The nozzle of our fire monitor must be turned to its angle on the outlet elbow, then clamped there watertight and released again on site with a hand tool. Please design the piece that clamps it.

Measure from the elbow's end face, positive along the jet. The elbow has a male M110 × 2 thread from −13 to 0, its last 1.5 mm chamfered, and is 100 across behind −18. A rubber gasket, squeezed to 1.6, lies on the end face. The nozzle's flange follows from +1.6 to +6.6, 107 in diameter; ahead of it the nozzle is 101.85. Another ring sits on the nozzle from +13.5. A bracket crosses above at 66.5 from the axis.

Test pressure is 1.6 MPa and may reach out to the flange's edge. Outdoors, wet, 300 a year.

A union nut clamps the nozzle without turning it. I turn it from 6061-T6 tube, mill the flutes, and hard anodise it against wear and weather.

Pressure over the full 107 mm pushes with 1.6 × 8,990 = 14.4 kN. The lip, 6.4 thick with a 102 bore, slides over the nozzle and bears on its flange between 103 and 107: 14,400 / 660 = 22 MPa. Shear through the lip is 7 MPa. About 11.5 mm of full thread engages, nearly six turns. A relief 5 long ends the thread, so the nut always comes tight on the flange.

The outside is 131 over three spanner lugs and 123 between them. That gives a spanner 4 mm of height and leaves 1 mm under the bracket. At +13 the nut ends 0.5 short of the next ring.

The part in build123d (millimetres):

```python
"""Nozzle collar. z runs along the jet; the elbow's end face lies at z = 125."""

from build123d import *

EDGE = 0.4  # break of the bore's front edge
NOZZLE_THREAD = 110
ELBOW_END = 125
GASKET_T = 2
BODY_Z = ELBOW_END + 0.8 * GASKET_T
BODY_FLANGE_D = 107
BODY_FLANGE_T = 5
COLLAR_BORE = 102
COLLAR_Z, COLLAR_END = 106, 138
COLLAR_D, LUG_D, COLLAR_RELIEF = 123, 131, 5
FLUTE_W, FLUTES = 12, [(-4, 92), (116, 183), (235, 332)]  # between the spanner lugs
COLLAR_OUTSIDE = [(COLLAR_D - 3, COLLAR_Z), (LUG_D, COLLAR_Z + 2), (LUG_D, COLLAR_END - 2), (COLLAR_D - 3, COLLAR_END)]
COLLAR_INSIDE = [(NOZZLE_THREAD + 2, COLLAR_Z), (NOZZLE_THREAD, COLLAR_Z + 1), (NOZZLE_THREAD, BODY_Z + BODY_FLANGE_T), (COLLAR_BORE + 1, BODY_Z + BODY_FLANGE_T),
                 (COLLAR_BORE, BODY_Z + BODY_FLANGE_T + 0.5), (COLLAR_BORE, COLLAR_END - EDGE), (COLLAR_BORE + 2 * EDGE, COLLAR_END)]


def half_section(outside, inside=None):
    """What is revolved about z: between two outlines, or from one to the axis."""
    inside = inside or [(0, outside[0][1]), (0, outside[-1][1])]
    with BuildSketch(Plane.XZ) as section:
        Polygon(*[(d / 2, z) for d, z in outside + inside[::-1]], align=None)
    return section.sketch


def groove(d0, d1, z, width):
    return half_section([(d1, z - width / 2), (d1, z + width / 2)], [(d0, z - width / 2), (d0, z + width / 2)])


with BuildPart() as collar:
    revolve(half_section(COLLAR_OUTSIDE, COLLAR_INSIDE), Axis.Z)
    revolve(groove(BODY_FLANGE_D, NOZZLE_THREAD + 0.4, BODY_Z + BODY_FLANGE_T - COLLAR_RELIEF / 2, COLLAR_RELIEF), Axis.Z, mode=Mode.SUBTRACT)
    with BuildSketch(Plane.XY.offset(COLLAR_Z)):
        for start, end in FLUTES:
            SlotArc(Edge.make_circle((COLLAR_D + FLUTE_W) / 2, start_angle=start, end_angle=end), FLUTE_W)
    extrude(amount=COLLAR_END - COLLAR_Z, mode=Mode.SUBTRACT)

result = collar.part
```
